- Front of a shower head: soft spray tips pass through it, and it clamps their mat against a channel plate.
- Datum: centre of the shell's front rim; y up, z forward.
- Shell opening: 125.3 wide, corners of radius 38.7 about ±23/±23, running through 34 mm fillets into a 26 mm neck. Behind the rim its walls draw in by 1°, and its top by a further 10.5°, to run square to the handle. Fill it down to y −71, where a spray key slides past 0.3 mm away.
- Mat: front face at z −5.1, tips end at z −2.5, bar 103 × 6.4 at the centre, 2.5 mm holes in line with the channel plate's sockets.
- Tips, mirrored into quarters: rows y 9 to 45 every 6, x every 11 from 5.5 and 0 in turn, diameters 4.5/4.5/4/3.4, 4.5/4.5/4/3.4/2.8, 4.5/4/3.4/2.8, 5.4/4/5.4/3.4/5.4, 4/3.4/3.4/2.8, 4/3.4/3.4/2.8, 3.4/2.8; then 2.8 at 50.7/9, 50.4/21, 48/33, 44/39, 38/44.6, 30.7/48.5, 26.3/43.8, 22/50.1, 11/51.1, 0/51.4.
- Channel plate (ABS): land at z −8.5, 5 inside the 130 mm head outline; 2.5 mm sockets at mirrored 0/6.6, 22/6.6, 44/6.6, 11/21, 33/21, 5.5/39, 27.5/39. Energy directors 0.3 high stand on the land and in the sockets.
- Mat pushes about 1.4 N/mm along its seals. Hot water, scale. 100,000 yearly.

The channel plate is ABS, so this is moulded in ABS too and can be welded to it.

The face is dished to z −3.3. The tips then stand 0.8 mm above its floor, where a finger can rub scale off them, but stay below the rim when the head is laid down. The floor is 1.8 mm thick, and the back follows the dish's rounded edge to keep the wall even.

Each hole is 0.1 mm wider than its tip. All run along the mould's pull, and pins from both halves meet half way through.

A 1.6 mm skirt reaches back to the channel plate's rim for the main weld. The mat pushes over the whole face, which a rim weld alone would let bow, so 26 posts of 2.4 mm go down into the sockets and are welded there.

The flange fits the shell with a 0.2 mm gap at the front, and its tongue closes the neck. The gate sits on the tongue's end and is trimmed flush, so that its scar can't rub on the spray key there.

The model, in CadQuery:

```python
"""Faceplate."""

import math
import cadquery as cq

TILT = 10.5
DRAFT = 1
SLOPE = math.tan(math.radians(DRAFT))
CORNER_AT, CORNER_R, SIDE_ANGLE = 23, 41, 4.7  # a rounded square of 130 with slightly bowed sides
RIM = 2.3
SLOT_HALF, SLOT_FLARE = 13, 34
FACE_T, DISH, DISH_INSET, COVE_R, TONGUE_END = 1.8, -3.3, 10.5, 8.6, -71
FLANGE_T = 2.5
MAT_TOP = DISH - FACE_T
SKIRT_INSET, SKIRT_T = 5, 1.6
PLATE_TOP = -8.5
COLUMN, ROW, FIRST_ROW = 11, 6, 9
TIP_ROWS = [(4.5, 4.5, 4, 3.4), (4.5, 4.5, 4, 3.4, 2.8), (4.5, 4, 3.4, 2.8), (5.4, 4, 5.4, 3.4, 5.4), (4, 3.4, 3.4, 2.8), (4, 3.4, 3.4, 2.8), (3.4, 2.8)]
RING_TIPS = [(50.7, 9), (50.4, 21), (48, 33), (44, 39), (38, 44.6), (30.7, 48.5), (26.3, 43.8), (22, 50.1), (11, 51.1), (0, 51.4)]
SMALL_TIP = 2.8
BAR_L, BAR_W, BAR_R = 103, 6.4, 2.4


def quartered(points):
    return sorted({(a * x, b * y, *rest) for x, y, *rest in points for a in (1, -1) for b in (1, -1)})


TIPS = quartered([((i + (k + 1) % 2 / 2) * COLUMN, FIRST_ROW + k * ROW, d) for k, row in enumerate(TIP_ROWS) for i, d in enumerate(row)] + [(x, y, SMALL_TIP) for x, y in RING_TIPS])
POST_D, TROUGH_POST_Y = 2.4, 6.6
POSTS = quartered([(i * COLUMN, TROUGH_POST_Y) for i in (0, 2, 4)] + [(i * COLUMN, FIRST_ROW + k * ROW) for i, k in ((1, 2), (3, 2), (0.5, 5), (2.5, 5))])


def level(z):
    return cq.Workplane("XY", origin=(0, 0, z))


def arc(x, y, r, start, end):
    """An arc about (x, y) between two angles in degrees."""
    angles = [math.radians(a) for a in (start, (start + end) / 2, end)]
    return cq.Edge.makeThreePointArc(*[cq.Vector(x + r * math.cos(a), y + r * math.sin(a), 0) for a in angles])


def outline(z, inset, drop=0, neck=None):
    """The head from the front at the level z, its top lowered by drop. neck: fillet radius and half width."""
    c, r = CORNER_AT, CORNER_R - inset
    upper = arc(c, c - drop, r, 90 - SIDE_ANGLE, SIDE_ANGLE)
    if neck:
        radius, half = neck
        turn = math.acos((half + radius - c) / (r + radius))
        degrees = math.degrees(turn)
        lower = arc(c, -c, r, -SIDE_ANGLE, -degrees)
        waist = arc(half + radius, -c - (r + radius) * math.sin(turn), radius, 180 - degrees, 180)
        end = waist.endPoint()
        right = [upper, lower, waist]
        bottom = cq.Edge.makeLine(end, cq.Vector(-end.x, end.y, 0))
    else:
        lower = arc(c, -c, r, -SIDE_ANGLE, SIDE_ANGLE - 90)
        end = lower.endPoint()
        right = [upper, lower]
        bottom = cq.Edge.makeTangentArc(end, lower.tangentAt(1), cq.Vector(-end.x, end.y, 0))
    right.insert(1, cq.Edge.makeTangentArc(upper.endPoint(), upper.tangentAt(1), lower.startPoint()))
    start = upper.startPoint()
    top = cq.Edge.makeTangentArc(start, upper.tangentAt(0) * -1, cq.Vector(-start.x, start.y, 0))
    left = [edge.mirror("YZ") for edge in reversed(right)]
    return cq.Wire.assembleEdges([*right, bottom, *left, top]).translate(cq.Vector(0, 0, z))


def opening(z, gap=0):
    """The shell's open front at the level z of the head; its top runs square to the handle."""
    inset, shift = gap - z * SLOPE, z * math.tan(math.radians(TILT))
    return outline(z, RIM + inset, -shift, (SLOT_FLARE + inset, SLOT_HALF - inset))


def loft(*wires):
    return cq.Workplane(obj=cq.Solid.makeLoft(list(wires)))


def dish(wall):
    """The hollow of the face; with wall, its back."""
    return (
        cq.Workplane(obj=outline(DISH - wall, DISH_INSET - COVE_R - wall))
        .toPending()
        .extrude(2 * COVE_R)
        .edges("<Z")
        .fillet(COVE_R + wall)
    )


plate = loft(opening(0, 0.2), opening(-FLANGE_T, 0.55)).intersect(
    cq.Workplane("XY", origin=(0, TONGUE_END, 0)).box(200, 200, 20, centered=(True, False, True))
)

# skirt that is welded to the channel plate
draft = (-FLANGE_T - PLATE_TOP) * SLOPE
skirt = loft(outline(PLATE_TOP, SKIRT_INSET), outline(-FLANGE_T, SKIRT_INSET - draft)).cut(
    loft(outline(PLATE_TOP, SKIRT_INSET + SKIRT_T), outline(-FLANGE_T, SKIRT_INSET + SKIRT_T + draft))
)
back = dish(FACE_T).cut(level(-FLANGE_T).box(200, 200, 50, centered=(True, True, False)))
plate = plate.union(skirt).union(back).cut(dish(0))

# weld posts
post = cq.Solid.makeCone(POST_D / 2, POST_D / 2 - 0.04, MAT_TOP - PLATE_TOP, cq.Vector(0, 0, 0), cq.Vector(0, 0, -1))
plate = plate.union(level(MAT_TOP).pushPoints(POSTS).eachpoint(lambda loc: post.moved(loc), True))

plate = plate.cut(level(MAT_TOP).rect(BAR_L + 0.1, BAR_W + 0.1).extrude(FACE_T + 1).edges("|Z").fillet(BAR_R))
for d in sorted({tip[2] for tip in TIPS}):
    tips = [(x, y) for x, y, size in TIPS if size == d]
    plate = plate.cut(level(MAT_TOP).pushPoints(tips).circle(d / 2 + 0.05).extrude(FACE_T + 1))

result = plate
```
